Along the back of a deco hall console runs a wooden rail, 630 mm long and 22 thick. We want a decorative board standing on it that stops post from slipping down behind.

From the middle of the rail's upper face: a groove 600 long, 8 wide and 12 deep, with round ends, runs along the centre line. The wall is 11 mm behind that line. The console's surface, 606 mm wide, is 16 mm below the datum, and the barrier has to be at least 50 mm above that surface everywhere. The rail's grain runs along its length.

It carries only leaning letters and the odd knock. The room's humidity changes with the seasons. Plan for 120 a year, in tens.

A barrier 50 mm above the surface means at least 34 mm above the rail. The wave stays over that: 78 mm at the central hump, about 42 in the two dips and 52 at the ends, where the corners are clipped. The lowest point is thus 58 mm above the surface. At 624 mm long it covers the whole width.

The load is light, so 16 mm oak is enough, with its grain along the rail's so both move alike. The router cuts the outline with the board lying flat, and the hollows are far wider than any cutter.

The tongue is 7.8 mm thick and 11 deep, with 0.2 mm of play in the groove and 1 mm left below for glue. Shoulders of 4.1 mm on each side cover the joint. The tongue's ends have rounded roots that come within 0.4 mm of the groove's ends, so the crest centres itself. The visible edges are rounded to 2 mm.

The model, in OpenSCAD:

```openscad
// Crest.

$fn = 96;

EDGE_R = 2;  // softened edges
FIT = 0.2;  // play, off the tongue's thickness
END_GAP = 1;  // under the tongue
CREST_T = 16;
CREST_W = 624;
CREST_H = 78;
CREST_END_H = 52;
HUMP_R = 430;
HUMP_ANGLE = 18;
CLIP_W = 10;
CLIP_H = 7;
GROOVE_W = 8;
GROOVE_DEPTH = 12;
TONGUE_L = 581;
TONGUE_ROOT_R = 6;  // the round roots centre the crest between the groove's ends

ARC_STEPS = 40;  // facets along each long arc
EDGE_STEPS = 12;  // facets across each softened edge
eps = 0.01;

// The point on the hump at angle from its top.
function hump_point(angle) =
    [HUMP_R * sin(angle), CREST_H - HUMP_R * (1 - cos(angle))];

end = CREST_W / 2;

// The dip runs on tangentially from the hump to the clipped corner.
dip_start = hump_point(HUMP_ANGLE);
dip_end = [end - CLIP_W, CREST_END_H];
dip_normal = [sin(HUMP_ANGLE), cos(HUMP_ANGLE)];
dip_chord = dip_end - dip_start;
dip_r = (dip_chord * dip_chord) / (2 * dip_chord * dip_normal);
dip_centre = dip_start + dip_r * dip_normal;
dip_end_angle = asin((dip_centre[0] - dip_end[0]) / dip_r);

function dip_point(angle) = dip_centre - dip_r * [sin(angle), cos(angle)];

// From the right foot up to the top of the hump, then down to the left foot.
right_side = [
    [end, 0],
    [end, CREST_END_H - CLIP_H],
    for (i = [0 : ARC_STEPS])
        dip_point(dip_end_angle + (HUMP_ANGLE - dip_end_angle) * i / ARC_STEPS),
    for (i = [1 : ARC_STEPS])
        hump_point(HUMP_ANGLE * (1 - i / ARC_STEPS))
];
outline = concat(
    right_side,
    [for (i = [len(right_side) - 2 : -1 : 0]) [-right_side[i][0], right_side[i][1]]]
);

// The unit normal of the line from a to b, to its left.
function left_normal(a, b) = [a[1] - b[1], b[0] - a[0]] / norm(b - a);

// The open path p moved d to its left, with mitred corners.
function inset(p, d) =
    let (last = len(p) - 1)
    [for (i = [0 : last])
        let (
            j = max(i, 1),
            k = min(i, last - 1),
            a = left_normal(p[j - 1], p[j]),
            b = left_normal(p[k], p[k + 1])
        )
        p[i] + d * (a + b) / (1 + a * b)];

// The outline through the thickness, with every edge but the foot's rounded.
module crest() {
    front = [for (i = [0 : EDGE_STEPS])
        let (a = 90 * i / EDGE_STEPS)
        [EDGE_R * (1 - cos(a)) - CREST_T / 2, EDGE_R * (1 - sin(a))]];
    back = [for (i = [EDGE_STEPS : -1 : 0]) [-front[i][0], front[i][1]]];
    sections = concat(front, back);  // [y, inset]
    n = len(outline);
    m = len(sections);

    polyhedron(
        points = [
            for (s = sections)
                for (p = inset(outline, s[1]))
                    [p[0], s[0], p[1]]
        ],
        faces = [
            [for (i = [n - 1 : -1 : 0]) i],
            for (k = [0 : m - 2])
                for (i = [0 : n - 1])
                    let (
                        j = (i + 1) % n,
                        a = k * n + i,
                        b = k * n + j,
                        c = b + n,
                        d = a + n
                    )
                    for (triangle = [[a, b, c], [a, c, d]])
                        triangle,
            [for (i = [0 : n - 1]) (m - 1) * n + i]
        ],
        convexity = 4
    );
}

module tongue() {
    root_x = TONGUE_L / 2 + TONGUE_ROOT_R;

    rotate([90, 0, 0])
        linear_extrude(GROOVE_W - FIT, center = true)
            difference() {
                translate([-root_x, END_GAP - GROOVE_DEPTH])
                    square([2 * root_x, GROOVE_DEPTH - END_GAP + eps]);
                for (side = [-1, 1])
                    hull()
                        for (z = [-TONGUE_ROOT_R, -GROOVE_DEPTH - TONGUE_ROOT_R])
                            translate([side * root_x, z])
                                circle(TONGUE_ROOT_R);
            }
}

union() {
    crest();
    tongue();
}
```
